Short uprights hold a bumper hoop above the sill of an instrument rack, on a vehicle that dives to 7,000 m.

Sill and hoop are parallel level tubes of titanium grade 2, 33.7 mm outside. With the sill's axis as zero, the hoop's axis lies 395 mm straight above it. The uprights are welded between them, two on each side of the vehicle. The forward bend of the hoop's rear leg ends 17 mm from one post's axis, so a post should be no more than 34 mm thick.

A knock on the hoop's side is taken as 4 kN, shared by two posts: 2 kN sideways at the top of each, with both ends held stiffly. Four posts are needed a year.

With both ends held, a post bends with 2,000 × 395 / 2 = 395 N m at each end. Tube of 33.7 × 3 mm has a section modulus of 2,040 mm³, so that is 193 MPa against 275 for titanium grade 2. A 21.3 × 2.5 mm tube would see about 630 MPa.

The size is also that of the tubes it meets, so it fits beside the hoop's bend and one stock serves most of the rack. Grade 2 welds to them directly and needs no protection from the sea.

Each end is notched with a 34 mm hole saw to sit round its neighbour. The tube is first sawn so that it stops 7 mm short of each axis. The notch then leaves two blunt ears in place of thin points that would burn away in welding.

Welded shut, the tube would be crushed at depth. Two 6 mm holes, 45 mm in from the sawn ends, let it flood and drain.

The part in CadQuery (millimetres):

```python
"""Guard post. It lies along x, which is up on the vehicle: the sill's axis is at x = 0 and the hoop's at x = 395, and both run along y."""

import cadquery as cq

RACK_TUBE = (33.7, 3)
NOTCH = {48.3: 48.5, 33.7: 34}  # hole saw for a tube that meets one of this diameter
EAR = 7
TUBE_FLOOD = 6
FRAME_Z = 1570
GUARD_Z = 1965

length = GUARD_Z - FRAME_Z
trim = EAR

d, wall = RACK_TUBE
bar = (
    cq.Workplane("YZ", origin=(trim, 0, 0))
    .circle(d / 2)
    .circle(d / 2 - wall)
    .extrude(length - 2 * trim)
)

notches = (
    cq.Workplane("XZ")
    .pushPoints([(0, 0), (length, 0)])
    .circle(NOTCH[d] / 2)
    .extrude(3 * d, both=True)
)

holes = (
    cq.Workplane("XY")
    .pushPoints([(trim + 45, 0), (length - trim - 45, 0)])
    .circle(TUBE_FLOOD / 2)
    .extrude(-d)
)

result = bar.cut(notches).cut(holes)
```
